- Hinge pin at a gripper's fingertip, between the tip's carrier and the link that guides it.
- The carrier is 34 mm wide, with a 5 mm bore right through.
- The link has a leg on each side, 4 mm thick with a 5 mm eye, and a 0.2 mm gap to the carrier. Over both legs it measures 42.4 mm.
- Both are hard-anodised aluminium.
- Load: up to 490 N across the pin, shared by the two legs, while the finger swings through 54°.
- Coolant mist and dust reach it.
- The finger must come apart with hand tools.
- 1,200 a year.

Hard-anodised eyes would soon score a soft pin, and mist would rust a plain one. I use 420 stainless, turned, hardened and ground to 4.96 mm, so it runs in the 5 mm eyes with 0.04 mm of play.

Each leg brings 245 N. Over 19.3 mm² that is 13 MPa of shear. Bending across half a leg and the gap gives 245 x 2.2 / 12 = 45 MPa. The diameter has plenty in hand; the eyes gain from it, with 245 / (4.96 x 4) = 12 MPa on the aluminium.

One end has a 7 mm head, 1.2 high. The other has a 3.2 mm groove for a standard snap-on clip, which comes off with a screwdriver. From head to groove it is 42.6 mm, so the link keeps 0.2 mm of end play and can't be pinched. The groove lies outside the legs and carries no shear. A 0.5 mm chamfer helps the pin through three bores in line.

CAD program (CadQuery, mm):

```python
"""Long pin."""

import cadquery as cq

RUNNING_PLAY = 0.04
LEAD_IN = 0.5
FRAME = 34
PIN = 5
LINK = 4
LINK_GAP = 0.2
PIN_HEAD = (7, 1.2)
CLIP_GROOVE = (3.2, 0.65)

LINK_SPAN = FRAME + 2 * (LINK_GAP + LINK)
LONG_GRIP = LINK_SPAN + 0.2

grip = LONG_GRIP

head = (
    cq.Workplane("XY", origin=(0, 0, -grip / 2))
    .circle(PIN_HEAD[0] / 2)
    .extrude(-PIN_HEAD[1])
)

shank = (
    cq.Workplane("XY", origin=(0, 0, -grip / 2))
    .circle((PIN - RUNNING_PLAY) / 2)
    .extrude(grip + 2)
    .faces(">Z")
    .edges()
    .chamfer(LEAD_IN)
)

# DIN 6799
pin_groove = (
    cq.Workplane("XY", origin=(0, 0, grip / 2))
    .circle((PIN + 1) / 2)
    .circle(CLIP_GROOVE[0] / 2)
    .extrude(CLIP_GROOVE[1])
)

result = head.union(shank).cut(pin_groove)
```
